A turnbuckle props up the cart's forearm. Its two ends are rod eyes, each held in a fork by a pin; please design that pin.

From the middle of the fork: the eye is 16 mm wide with a 12 mm bore. The fork's ears begin 8.2 mm out on either side and are 6 mm thick, with 12 mm reamed holes. The strut carries up to 4 kN. It turns through less than 20 degrees, and only when someone resets the arm's angle.

The pin must come out without special tools when the turnbuckle is changed, and must not work loose while the cart rolls over rough floors. Each cart has two, so 50 a year. Damp halls.

With 4 kN in double shear, a pin of 11.94 mm sees 18 MPa. Bending matters more: 2 kN on each side, 7.2 mm from ear to eye, makes 14.4 N m, or about 86 MPa. C45 bar takes that with a wide margin, and the slow, rare turning needs no hardening.

The pin is turned in one piece with an 18 mm head, 3.8 mm thick, that rests on one ear. Beyond the other ear a groove, 9 mm in diameter and 1.3 wide, takes a standard E-clip, which a screwdriver removes. The groove starts 0.2 mm outside the ear, so the clip holds the pin with little play and the notch lies clear of the loaded length.

Another 2.7 mm of full diameter backs up the clip, and a short taper at the tip finds the holes. Zinc plating keeps the pin from rusting into the eye.

CAD program (FreeCAD, mm):

```python
"""Clevis pin."""

import FreeCAD as App
import Part
from FreeCAD import Vector

CHEEK_T = 6
EAR_GAP = 8.2
EAR_OUT = EAR_GAP + CHEEK_T
CLEVIS_PIN = [(0, -19), (5.4, -19), (5.97, -18.4), (5.97, -15.7), (4.5, -15.7), (4.5, -14.4), (5.97, -14.4), (5.97, EAR_OUT), (9, EAR_OUT), (9, 17), (8, 18), (0, 18)]


def turned(profile):
    """Revolves (radius, length) points about an axis."""
    points = [Vector(r, 0, z) for r, z in profile]
    face = Part.Face(Part.makePolygon(points + points[:1]))
    return face.revolve(Vector(0, 0, 0), Vector(0, 0, 1), 360)


pin = turned(CLEVIS_PIN)

result = pin
Part.show(result)
```
